- Shaft of a 3,000 rpm servo motor. Stations in mm behind the mounting face.
- Output: 50 mm projection, 24 k6 over at least 38 mm, plain, M8 centre hole DIN 332.
- Lip seals: 30 mm bore at 0.5–7.5; 10 mm bore at 388.5–395.5.
- Bearings: 30 × 19 wide at 12; 20 × 14 wide at 318, held by a circlip.
- Rotor core: bore 38, at 57–237, with a 7.8 mm tongue; an 8 mm ring at each end, bore 37.96.
- Brake hub: bore 28, at 272–296, a 0.5 mm shim each side, key 8 × 7 × 20.
- Tachometer hub: bore 15, at 339–365, key 5 × 5 × 16 in line with the tongue; washer 2.5 mm, M12 × 1 nut.
- Encoder coupling: bore 10, shaft ending at 418.
- Loads: 1,200 N at mid-projection, 100 N m peak, brake 14 N m.
- 2,500 a year.

The 24 mm end is the most loaded section. Belt pull bends it with 1,200 × 25 mm, or 22 MPa, and 100 N m twists it with 37 MPa. Plain C45 carries that, and its seal track can be hardened. The shaft is turned from bar, keyways are milled, and the seats are ground. Grinding 468 mm between centres needs a centre hole at both ends, so besides the output end's M8 hole the stub has one of its own, DIN 332 A 2 × 4.25, which leaves over 2 mm of its end face all round.

A 44 mm collar in front of the core is the largest diameter. From there the steps fall to 38, 34, 28, 26, 20, 15, 12 and 10 mm, so core, brake, rear bearing and tachometer all go on from the rear. The front bearing comes from the other end.

The core seat is 38.04 mm for a press fit, with an 8 mm keyway open to the rear for the tongue. All three keyways lie on one side, which ties the magnet poles to the tachometer. Circlip grooves hold the core, brake hub and rear bearing. The stub has a 12 mm long flat for the coupling's screw. The outermost 7 mm of the output end is reduced to 14 mm.

The model, in CadQuery:

```python
"""Shaft."""

from math import radians, tan
import cadquery as cq

PITCH = {2.5: 0.45, 3: 0.5, 4: 0.7, 5: 0.8, 6: 1, 8: 1.25}
TAP_DRILL = {2.5: 2.05, 3: 2.5, 4: 3.3, 5: 4.2, 6: 5, 8: 6.8}
FRONT_BEARING, FRONT_BEARING_AT = (30, 72, 19), 12  # 6306, floating
HOUSING_AT = 17
HOUSING_L = 297
STACK_AT = 57
STACK_L = 180
CORE_KEYWAY_W = 8
CORE_KEYWAY_FLOOR = 17.1
BALANCE_T = 8
BRAKE_HUB_AT = 272
BRAKE_HUB_L = 24
BRAKE_SEAT_D = 28
SHIM = (28, 35, 0.5)  # DIN 988, one each side of the hub: they are chosen to set the gap
SHIELD_AT = HOUSING_AT + HOUSING_L
REAR_BEARING, REAR_BEARING_AT = (20, 47, 14), 318  # 6204, located
HUB_L = 25
BRAKE_CLIP = (28, 26.6, 1.5, 3.2)
SHAFT_CLIP = (20, 19, 1.2, 2.6)
CORE_CLIP = (38, 36, 1.75, 4.2)
CLIP_PLAY = 0.1  # a groove is so much wider than its ring; the brake hub's ring, which sets the brake's gap, lies on its groove's rear flank
TACHO_AT = SHIELD_AT + HUB_L
TACHO_HUB_L = 26
TACHO_SEAT_D = 15
SHAFT_D, SHAFT_L, TIP_D, TIP_L, CENTRE_THREAD = 24, 50, 14, 7, (8, 19)
CENTRE_MOUTH_D, CENTRE_ANGLE, CENTRE_BORE, CENTRE_BORE_L = 12.2, 60, 8.4, 6
COLLAR_D, CORE_SEAT_D, SEAT_FIT = 44, 38.04, 0.01  # bearing seats are k5
NUT_D = 12
STUB_D = 10
STUB_END = 418
STUB_FLAT_L = 12
STUB_FLAT = 0.5
STUB_CENTRE_D, STUB_CENTRE_MOUTH_D, STUB_CENTRE_L = 2, 4.25, 4  # DIN 332 A, for grinding between centres
BRAKE_KEY, TACHO_KEY = (8, 7, 20, 4), (5, 5, 16, 3)  # DIN 6885 A, as (width, height, length, depth in the shaft)


def drilled_depth(size, depth):
    return depth + 2 * PITCH[size]


def tapped_hole(body, size, depth):
    """Cuts a blind thread at its major diameter, over its tapping hole."""
    core, deep = TAP_DRILL[size] / 2, drilled_depth(size, depth)
    section = [(0, 0), (size / 2, 0), (size / 2, depth), (core, depth), (core, deep), (0, deep + core * tan(radians(20)))]
    return body.cut(cq.Workplane("XZ", origin=(0, 0, -SHAFT_L)).polyline(section).close().revolve(360, (0, 0, 0), (0, 1, 0)))


BALANCE_AT = (STACK_AT - BALANCE_T, STACK_AT + STACK_L)
SHIM_AT = (BRAKE_HUB_AT - SHIM[2], BRAKE_HUB_AT + BRAKE_HUB_L)
CORE_CLIP_AT, BRAKE_CLIP_AT, SHAFT_CLIP_AT = BALANCE_AT[1] + BALANCE_T, SHIM_AT[1] + SHIM[2], REAR_BEARING_AT + REAR_BEARING[2]
CORE_SEAT_END = CORE_CLIP_AT + 6
NUT_AT = TACHO_AT + TACHO_HUB_L + 2.5
THREAD_FROM, THREAD_TO = NUT_AT - 1, NUT_AT + 16.5
BRAKE_KEY_AT, TACHO_KEY_AT = BRAKE_HUB_AT + BRAKE_HUB_L / 2, TACHO_AT + TACHO_HUB_L / 2 - 1
SHAFT_STEPS = {
    "tip": (TIP_D, -SHAFT_L, TIP_L - SHAFT_L),
    "end": (SHAFT_D + SEAT_FIT, TIP_L - SHAFT_L, 0),
    "front seat": (FRONT_BEARING[0] + SEAT_FIT, 0, FRONT_BEARING_AT + FRONT_BEARING[2]),
    "front shoulder": (38, FRONT_BEARING_AT + FRONT_BEARING[2], BALANCE_AT[0] - 7),
    "collar": (COLLAR_D, BALANCE_AT[0] - 7, BALANCE_AT[0]),
    "core seat": (CORE_SEAT_D, BALANCE_AT[0], CORE_SEAT_END),
    "brake shoulder": (34, CORE_SEAT_END, SHIM_AT[0]),
    "brake seat": (BRAKE_SEAT_D - 0.03, SHIM_AT[0], BRAKE_CLIP_AT + 5),
    "rear shoulder": (26, BRAKE_CLIP_AT + 5, REAR_BEARING_AT),
    "rear seat": (REAR_BEARING[0] + SEAT_FIT, REAR_BEARING_AT, TACHO_AT),
    "tacho seat": (TACHO_SEAT_D - 0.03, TACHO_AT, THREAD_FROM - 2.5),
    "thread": (NUT_D, THREAD_FROM - 2.5, THREAD_TO),
    "stub": (STUB_D, THREAD_TO, STUB_END),
}
SHAFT_GROOVES = [*[(clip[1] / 2, start, start + clip[2] + CLIP_PLAY) for clip, start in ((CORE_CLIP, CORE_CLIP_AT), (BRAKE_CLIP, BRAKE_CLIP_AT - CLIP_PLAY), (SHAFT_CLIP, SHAFT_CLIP_AT))],
                 (NUT_D / 2 - 0.8, THREAD_FROM - 2.5, THREAD_FROM)]
KEYWAYS = [(BRAKE_KEY, BRAKE_SEAT_D, BRAKE_KEY_AT), (TACHO_KEY, TACHO_SEAT_D, TACHO_KEY_AT)]


def shaft_profile(edge=0.6):
    """(radius, z) from the drive end on; each step has a chamfer on the end that parts go on over."""
    points = []
    for d, start, end in SHAFT_STEPS.values():
        r, small = d / 2, d / 2 - edge
        points += [(small, start), (r, start + edge), (r, end)] if start < BALANCE_AT[0] else [(r, start), (r, end - edge), (small, end)]
    return points


def key_plane(floor, station):
    """The floor of a keyway on top of the shaft."""
    return cq.Plane(origin=(0, floor, station), xDir=(0, 0, 1), normal=(0, 1, 0))


shaft = (
    cq.Workplane("XZ")
    .polyline([(0, -SHAFT_L), *shaft_profile(), (0, STUB_END)])
    .close()
    .revolve(360, (0, 0, 0), (0, 1, 0))
)
for bottom, start, end in SHAFT_GROOVES:
    shaft = shaft.cut(cq.Workplane("XY", origin=(0, 0, start)).circle(bottom + 1.5).circle(bottom).extrude(end - start))
for key, seat, station in KEYWAYS:
    shaft = shaft.cut(cq.Workplane(key_plane(seat / 2 - key[3], station)).slot2D(key[2], key[0]).extrude(key[1]))
shaft = shaft.cut(  # open to the rear
    cq.Workplane(key_plane(CORE_KEYWAY_FLOOR, (STACK_AT + CORE_SEAT_END) / 2))
    .slot2D(CORE_SEAT_END - STACK_AT + CORE_KEYWAY_W, CORE_KEYWAY_W)
    .extrude(3)
)
shaft = shaft.cut(  # for the encoder's coupling
    cq.Workplane("XY", origin=(0, STUB_D / 2 - STUB_FLAT, STUB_END))
    .box(STUB_D, 2, 2 * STUB_FLAT_L, centered=(True, False, True))
)
shaft = tapped_hole(shaft, *CENTRE_THREAD)
shaft = (
    shaft.faces("<Z").workplane(origin=(0, 0, 0))
    .cskHole(CENTRE_BORE, CENTRE_MOUTH_D, CENTRE_ANGLE, CENTRE_BORE_L)
    .faces(">Z").workplane(origin=(0, 0, 0))
    .cskHole(STUB_CENTRE_D, STUB_CENTRE_MOUTH_D, CENTRE_ANGLE, STUB_CENTRE_L)
)

result = shaft
```
